A robot's forearm tube, Ø75, must carry a hose holder without being drilled. This part goes round the tube and grips it.

Work from the tube's axis, with 0° toward the hose. A rubber liner, 1.5 mm thick and 23 mm wide, lies between tube and part. The holder's saddle is 20 mm wide and touches down at 54° on either side. Each foot has two 3 mm rivets, 10 mm apart along the tube. Opposite the hose, an M5 screw draws the part shut through two loops. Each loop has two rivets of the same size and spacing, 35.8° either side of 180°.

Allow for a 50 N pull on the hose, whose centre is 84.5 mm from the axis, and 500 N of tension from the screw. Coolant splashes it. It should still tighten once the rubber has settled. One per robot, 1,000 robots a year.

The pull tries to turn the part round the tube with 50 × 0.0845 = 4.2 N m. With rubber friction of about 0.5, a tension of about 40 N already resists that, so a thin strap is enough.

I use stainless 304, which stands coolant unpainted, 0.8 mm thick and 20 mm wide like the saddle. Its weakest place is across two rivet holes: 500/((20 - 6.6) × 0.8) = 47 MPa at full screw tension. At this thickness it also springs open to pass over the liner.

The inside is rolled to Ø78, the liner's outside. A 6 mm gap stays open at 180°. The ends therefore don't meet when the rubber settles, and the screw can always draw further.

Eight Ø3.3 holes take the rivets of saddle and loops. They are laser-cut in the flat strip together with the outline, and then the strip is rolled.

The part in FreeCAD (millimetres):

```python
"""Forearm band."""

import math
import FreeCAD as App
import Part
from FreeCAD import Vector

FOREARM_TUBE_D = 75
BAND_WIDE, BAND_THICK, LINER_THICK, BAND_GAP = 20, 0.8, 1.5, 6
LOOP_THICK = 1
LOOP_REACH = 17
LOOP_PARTING = 0.05  # between its two ends, which lie one on the other
TRUNNION_D = 10
TRUNNION_PLAY = 0.1
LOCK_SPAN = 26
EYE_R = (TRUNNION_D + TRUNNION_PLAY) / 2
SADDLE_THICK = 2
SADDLE_FOOT_ANGLE = 54
RIVET_HOLE = 3.3
RIVET_SPOTS = [-5, 5]


def drill(r, angle, d, deep):
    """Holes that run from radius r toward the z axis, one at each rivet spot."""
    a = math.radians(angle)
    outward = Vector(math.cos(a), math.sin(a), 0)
    return [Part.makeCylinder(d / 2, deep, outward * r + Vector(0, 0, z), -outward) for z in RIVET_SPOTS]


def band_r(tube_d):
    return tube_d / 2 + LINER_THICK


def band_opening(tube_d):
    """Half the angle of the gap, which stays open, so that the screw can always draw the band tighter."""
    return math.degrees(BAND_GAP / 2 / band_r(tube_d))


def loop_angle(tube_d):
    """How far from the gap each loop is riveted on."""
    out = band_r(tube_d) + BAND_THICK + LOOP_THICK + EYE_R
    return math.degrees(math.atan2(LOOP_REACH, out) + math.asin(LOCK_SPAN / 2 / math.hypot(LOOP_REACH, out)))


def loop_rivets(tube_d):
    r = band_r(tube_d) + BAND_THICK + 2 * LOOP_THICK + LOOP_PARTING
    angle = 180 - loop_angle(tube_d)
    return [hole for a in (-angle, angle) for hole in drill(r, a, RIVET_HOLE, 5)]


def rivets(tube_d):
    r = band_r(tube_d) + BAND_THICK + SADDLE_THICK
    return [hole for a in (-SADDLE_FOOT_ANGLE, SADDLE_FOOT_ANGLE) for hole in drill(r, a, RIVET_HOLE, 5)]


tube_d = FOREARM_TUBE_D

r, opening = band_r(tube_d), band_opening(tube_d)
section = Part.Face(Part.makePolygon([
    Vector(r, 0, -BAND_WIDE / 2),
    Vector(r + BAND_THICK, 0, -BAND_WIDE / 2),
    Vector(r + BAND_THICK, 0, BAND_WIDE / 2),
    Vector(r, 0, BAND_WIDE / 2),
    Vector(r, 0, -BAND_WIDE / 2),
]))
section.rotate(Vector(0, 0, 0), Vector(0, 0, 1), opening - 180)
piece = section.revolve(Vector(0, 0, 0), Vector(0, 0, 1), 360 - 2 * opening)
piece = piece.cut(rivets(tube_d) + loop_rivets(tube_d))

result = piece
Part.show(result)
```
